In the closed cabinet of a CNC router, about 9 kg of electrical devices must stand between the floor and a deck whose underside is 370.2 mm higher, facing a service door and sharing one earth. Measured from the front floor screw nearest the door, M4 threads lie in the floor at 0 and 35 mm away from the door, in rows at 0 and 710 mm rearwards; M4 screws come down through the deck in the same rows, 18 mm nearer the door. Each device must come off from the front on M4 screws: an inverter (diagonal pair 110 x 202 mm), a filter (134 x 76), three drives (39 x 186), a resistor (149 apart), an earth bar (134) and a DIN rail (356), besides a board on six standoffs (85 mm pitch, rows 90 apart), and cables must pass low down to the space behind; 60 are needed a year.

All the devices fit on one upright face, 1,000 mm long, so a single sheet does the job. It is 1.5 mm galvanised steel, laser cut and bent. The zinc stays bare, so every device foot and the earth bar touch the same conductor.

The bottom edge turns back as an 80 mm foot, wide enough for both lines of floor screws. A 22 mm flange at the top meets the deck, and 30 mm flanges stiffen the ends.

An M4 thread in 1.5 mm sheet would have only two turns. The plate therefore has 5.4 mm holes for press-in nuts: sixteen for the devices and rail, and two in the top flange. Screws then go in from the front with nothing to hold behind. Six 4.2 mm holes take the board's standoffs.

Two windows near the foot, 180 x 38 and 340 x 30 mm, let the cables through. Their 12 and 10 mm corner radii let a rubber edge follow them.

CAD program (OpenSCAD, mm):

```openscad
/*
Electrical plate. From floor to deck, screwed to both; each device comes off it from the front.
x counts from its face, away from the door, y rearwards and z up from the floor; the front floor screw nearest the door is at x = 30, y = -330.
*/

$fn = 96;

BOTH = [1, -1];
CLEAR = 4.5; // M4
CLINCH_HOLE = 5.4;
STANDOFF_HOLE = 4.2;
BOARD_WINDOW = [180, 38, 12]; // width, height, corner radius
DRIVE_WINDOW = [340, 30, 10];
SKIN = 1.5;
TUBE = 40;
FRAME_LOW = 100;
FRAME_TOP = 511;
FLOOR_TUBE_Y = [-330, 380];
FLOOR_Z = FRAME_LOW + TUBE;
FLOOR = 0.8;
FLOOR_TOP = FLOOR_Z + FLOOR;
RACK_SCREWS = [-160, -125];
RACK_X = -190;
RACK_Y = [-450, 550];
RACK_FOOT = 80;
RACK_TOP_SCREWS = [for (y = FLOOR_TUBE_Y) [RACK_X + 12, y]];
DIN_Y = 350;
DIN_Z = 365;
DIN_SCREWS = [-178, 178];
INVERTER = [126, 186, 160];
INVERTER_AT = [90, 300];
DRIVE = [55, 170, 150];
DRIVE_Y = [-35, -110, -185];
DRIVE_Z = 300;
FILTER = [150, 60, 70];
FILTER_AT = [380, 215];
RESISTOR = [165, 60, 30];
RESISTOR_AT = [90, 462];
BOARD_AT = [-340, 310];
BOARD_HOLES = [for (u = [-85, 0, 85]) for (v = [-45, 45]) [u, v]];
EARTH_BAR = [150, 12, 12];
EARTH_AT = [520, 240];
DUCT_Z = 173;
RACK_WINDOWS = [[-340, BOARD_WINDOW], [-50, DRIVE_WINDOW]];
LUG = 8;

RIB = 30;
TOP_FLANGE = 22;
TRIM = 1;
BEND = 2 * SKIN; // outside radius; the inside radius is SKIN
BEND_STEPS = 24;
eps = 0.1;

// Two diagonal holes in the lugs above and below a device.
function lug_holes(size) = [for (s = BOTH) [s * (size[0] / 2 - LUG), s * (size[1] / 2 + LUG)]];

DEVICES = concat(
    [[INVERTER, INVERTER_AT], [FILTER, FILTER_AT]],
    [for (y = DRIVE_Y) [DRIVE, [y, DRIVE_Z]]]
);
DEVICE_SCREWS = concat(
    [for (d = DEVICES) for (h = lug_holes(d[0])) [d[1][0] - h[0], d[1][1] + h[1]]],
    [for (s = BOTH) [RESISTOR_AT[0] + s * (RESISTOR[0] / 2 - LUG), RESISTOR_AT[1]]],
    [for (s = BOTH) [EARTH_AT[0], EARTH_AT[1] + s * (EARTH_BAR[0] / 2 - LUG)]]
);
DIN_RAIL_SCREWS = [for (y = DIN_SCREWS) [DIN_Y + y, DIN_Z]];

height = FRAME_TOP - FLOOR_TOP;
width = RACK_Y[1] - RACK_Y[0];
middle = (RACK_Y[0] + RACK_Y[1]) / 2;

module holes(d, where) {
    for (p = where)
        translate([p[0], p[1] - FLOOR_TOP])
            circle(d = d);
}

module cable_window(size) {
    r = size[2];
    offset(r = r)
        square([size[0] - 2 * r, size[1] - 2 * r], center = true);
}

// The flat of the sheet, y across and z up.
module sheet() {
    difference() {
        translate([RACK_Y[0] + BEND, BEND])
            square([width - 2 * BEND, height - 2 * BEND]);
        holes(CLINCH_HOLE, concat(DEVICE_SCREWS, DIN_RAIL_SCREWS));
        holes(STANDOFF_HOLE, [for (h = BOARD_HOLES) BOARD_AT + h]);
        for (w = RACK_WINDOWS)
            translate([w[0], DUCT_Z - FLOOR_TOP])
                cable_window(w[1]);
    }
}

function bend(r, from, to) = [
    for (i = [0 : BEND_STEPS])
        let (a = from + (to - from) * i / BEND_STEPS)
            [BEND + r * cos(a), BEND + r * sin(a)]
];

// A flange with its bend, centred along y, its outer face on z = 0; edge is the sheet's full side.
module flange(edge, length) {
    rotate([90, 0, 0])
        linear_extrude(edge - 2 * (BEND + TRIM), center = true)
            polygon(concat(
                bend(BEND, 180, 270),
                [[length, 0], [length, SKIN]],
                bend(SKIN, 270, 180),
                [[SKIN, BEND + eps], [0, BEND + eps]]
            ));
}

difference() {
    union() {
        rotate([90, 0, 90])
            linear_extrude(SKIN)
                sheet();

        // foot
        translate([0, middle, 0])
            flange(width, RACK_FOOT);
        // ribs
        translate([0, RACK_Y[1], height / 2])
            rotate([90, 0, 0])
                flange(height, RIB);
        translate([0, RACK_Y[0], height / 2])
            rotate([-90, 0, 0])
                flange(height, RIB);
        // top
        translate([0, middle, height])
            rotate([180, 0, 0])
                flange(width, TOP_FLANGE);
    }

    // floor screws
    for (x = RACK_SCREWS, y = FLOOR_TUBE_Y)
        translate([x - RACK_X, y, -eps])
            cylinder(d = CLEAR, h = SKIN + 2 * eps);

    // deck screws
    for (p = RACK_TOP_SCREWS)
        translate([p[0] - RACK_X, p[1], height - SKIN - eps])
            cylinder(d = CLINCH_HOLE, h = SKIN + 2 * eps);
}
```
